This plate holds the wheel drive in an unsprung leg of a four-wheeled field machine. Take the axle's centre as datum.

It is welded between two side plates whose inner faces are 392 mm apart, and under a horizontal plate 515 mm above the axle. The wheel reducer sits on the outboard face. It has a 265 mm flange, a 119.6 mm spigot 12 mm long, and six M12 threads on a 240 mm circle, the first level with the axle. The motor sits on the inboard face, held by four M8 screws on the same 240 mm circle, at 45°. An 18 mm cable bundle must pass at the top, in the middle.

The wheel puts 6.8 kN on the drive, 185 mm outboard of the plate, with 3.4 kN sideways at the ground, 415 mm down. Peak torque is 1,900 N m. Mud and water are normal. Yearly need: 60.

Reducer and motor bolt to opposite faces of one plate, so a flat laser-cut piece is enough. I use 12 mm S355. That matches the spigot's length and gives the motor's M8 threads one and a half diameters.

The reducer's six screws pass 13.5 mm holes from the motor's side. Peak torque loads each with 1,900/(6 × 0.12) = 2.6 kN, which the clamped faces carry by friction. The bore is 120 mm for the spigot. The motor's holes lie 15° from the nearest reducer holes, about 31 mm along the shared circle.

The plate fills the 392 mm between the side plates, so that they take the wheel's bending as one channel with it. It ends 150 mm below the axle, just past the reducer's flange. A window of 240 × 200 mm with 50 mm corners saves 4.3 kg. A notch 50 mm wide and 29 mm deep in the top edge lets the cables through.

The part in FreeCAD (millimetres):

```python
"""Hub plate. x runs across it and y up; the origin is at ground level, 415 below the axle's centre."""

import math
import FreeCAD as App
import Part
from FreeCAD import Vector


def polar(radius, angle):
    return radius * math.cos(math.radians(angle)), radius * math.sin(math.radians(angle))


def bolt_circle(d, count, first=0):
    return [polar(d / 2, first + 360 * k / count) for k in range(count)]


def moved(points, by):
    return [(x + by[0], y + by[1]) for x, y in points]


CLEAR = {3: 3.4, 4: 4.5, 5: 5.5, 6: 6.6, 8: 9, 10: 11, 12: 13.5, 16: 17.5, 20: 22}  # ISO 273, medium
TYRE_D = 830
AXLE_Z = TYRE_D / 2
YOKE_Z = 930
HUB_PLATE_T = 12
HUB_PLATE_BORE = 120
LEG_HALF = 196
LEG_WAY, LEG_WINDOW, LEG_WINDOW_Z = (50, 34), (240, 200), 720
REDUCER_BOLTS = bolt_circle(240, 6, 30)
MOTOR_BOLTS = bolt_circle(240, 4, 45)


def swapped(points):
    return [(y, x) for x, y in points]


def oblong(x0, x1, y0, y1, r=0):
    block = Part.makeBox(x1 - x0, y1 - y0, HUB_PLATE_T, Vector(x0, y0, 0))
    if r:
        upright = [e for e in block.Edges if e.BoundBox.ZLength > HUB_PLATE_T / 2]
        block = block.makeFillet(r, upright)
    return block


def centred(w, h, r=0):
    return oblong(-w / 2, w / 2, -h / 2, h / 2, r)


def holes(plate, points, d):
    """The plate with holes right through it."""
    return plate.cut([Part.makeCylinder(d / 2, HUB_PLATE_T + 2, Vector(x, y, -1)) for x, y in points])


def drive_seat(plate):
    """Cuts the reducer's bore and the holes for it and the motor in the plate."""
    plate = holes(plate, [(0, AXLE_Z)], HUB_PLATE_BORE)
    plate = holes(plate, moved(swapped(REDUCER_BOLTS), (0, AXLE_Z)), CLEAR[12])
    return holes(plate, moved(MOTOR_BOLTS, (0, AXLE_Z)), 8)


def make_strut_plate(foot):
    plate = oblong(-LEG_HALF, LEG_HALF, foot, YOKE_Z)
    way = centred(LEG_WAY[0], 2 * LEG_WAY[1] - 10, 10)
    return plate.cut(way.translated(Vector(0, YOKE_Z, 0)))


plate = make_strut_plate(AXLE_Z - 150)
plate = plate.cut(centred(*LEG_WINDOW, 50).translated(Vector(0, LEG_WINDOW_Z, 0)))
plate = drive_seat(plate)

result = plate.removeSplitter()
Part.show(result)
```
